- Holds the latch spindle of a wafer pod opener centred under the deck, and the motor's mounting in line with it.
- Datum: deck's underside on the spindle's axis; Z up; mm.
- Deck: 5 thick, bore 38; M4 screws come down through it at (±22.5, ±22.5).
- Bearing: 6001 (12 x 28 x 8), top at Z 0. The spindle's 16 shoulder stands on its inner ring. Above, a 37 disc turns with its underside at Z 2.
- Four spacers carry the motor plate from below, at the deck screws' places; their spigots are 5.98 across and 2 long.
- Two 5 mm stop pins hang down at (±17.66, −13.12). If a sensor fails, the drive strikes one with 1.7 N m / 0.022 m = 77 N.
- Room: a hub turns at Z −11.5; sensor brackets stand at X ±31.8; a switch nut lies beyond Y −35.9.
- 300 a year, in ISO class 3.

Deck, spindle and motor must share one axis, so I mill all their seats into one block of 6061 aluminium. The bearing's seat, the spacer holes and the stop pin holes are cut in one set-up.

- **Deck side:** a spigot of 37.95 mm enters the 38 mm bore. It is 1.5 mm high and stays 0.5 mm below the turning disc.
- **Bearing:** its seat is 27.99 mm for a press fit. The spigot leaves a lip with a 24 mm bore that stops the outer ring and clears the spindle's shoulder by 4 mm. A circlip holds the ring from below.
- **Thickness:** 8 mm for the bearing, 1.3 mm for the groove and 1.7 mm under it make 11 mm. That leaves 0.5 mm to the hub.
- **Spacers:** four 6 mm reamed holes take their spigots and let the deck's screws pass.
- **Stops:** the holes are 4.98 mm, so the pins are pressed in.
- **Outline:** 58 mm square leaves 3.5 mm outside the spacer holes and 2.8 mm to the brackets.

The model, in OpenSCAD:

```openscad
// Bearing housing. Z 0 is its underside, which lies at Z -11 from the deck's underside.

$fn = 96;
eps = 0.01;

function polar(radius, angle) = [radius * cos(angle), radius * sin(angle)];
function corners(x, y) = [[x, y], [-x, y], [-x, -y], [x, -y]];

SIDES = [1, -1];
DOWEL_PRESS = 0.02;
LEAD_IN = 0.3;
LOCKED = 86;
UNLOCKED = 16;
STROKE = LOCKED - UNLOCKED;
DISC_BORE = 38;
MOUNT_SQUARE = 45;
MOUNT_SCREWS = corners(MOUNT_SQUARE / 2, MOUNT_SQUARE / 2);
BEARING_D = 28;
BEARING_W = 8;
BEARING_SEAT_D = BEARING_D - 0.01;
BORE_CLIP_GROOVE = 29.4;
BORE_CLIP_T = 1.2;
CLIP_PLAY = 0.1;
HOUSING_W = 58;
HOUSING_R = 6;
HOUSING_T = 11;
SPIGOT_D = DISC_BORE - 0.05;
SPIGOT_H = 1.5;
HOUSING_LIP_D = 24;
SPACER_SEAT_D = 6;
FINGER_W = 8;
STOP_D = 5;
STOP_CIRCLE_R = 22;
STOP_MIDDLE = 270;
OVERRUN = 1.2;
STOP_SPREAD = STROKE / 2 + OVERRUN + asin((FINGER_W + STOP_D) / 2 / STOP_CIRCLE_R);
STOP_PINS = [for (side = SIDES) polar(STOP_CIRCLE_R, STOP_MIDDLE + side * STOP_SPREAD)];

seat = HOUSING_T - BEARING_W;

module rod(d, z0, z1) {
    translate([0, 0, z0])
        cylinder(d = d, h = z1 - z0);
}

module plate() {
    linear_extrude(HOUSING_T)
        offset(r = HOUSING_R)
            square(HOUSING_W - 2 * HOUSING_R, center = true);
}

module spigot() {
    hull() {
        rod(SPIGOT_D, 0, HOUSING_T + SPIGOT_H - LEAD_IN);
        rod(SPIGOT_D - 2 * LEAD_IN, 0, HOUSING_T + SPIGOT_H);
    }
}

module bearing_bore() {
    rod(HOUSING_LIP_D, -eps, HOUSING_T + SPIGOT_H + eps);
    rod(BEARING_SEAT_D, -eps, HOUSING_T);
    // lead-in for the bearing
    translate([0, 0, -eps])
        cylinder(r1 = BEARING_SEAT_D / 2 + LEAD_IN + eps,
                 r2 = BEARING_SEAT_D / 2 - eps,
                 h = LEAD_IN + 2 * eps);
    // clip groove
    rod(BORE_CLIP_GROOVE, seat - BORE_CLIP_T - CLIP_PLAY, seat);
}

difference() {
    union() {
        plate();
        spigot();
    }
    bearing_bore();
    for (p = MOUNT_SCREWS)  // reamed for the spacers' spigots
        translate(p)
            rod(SPACER_SEAT_D, -eps, HOUSING_T + eps);
    for (p = STOP_PINS)
        translate(p)
            rod(STOP_D - DOWEL_PRESS, -eps, HOUSING_T + eps);
}
```
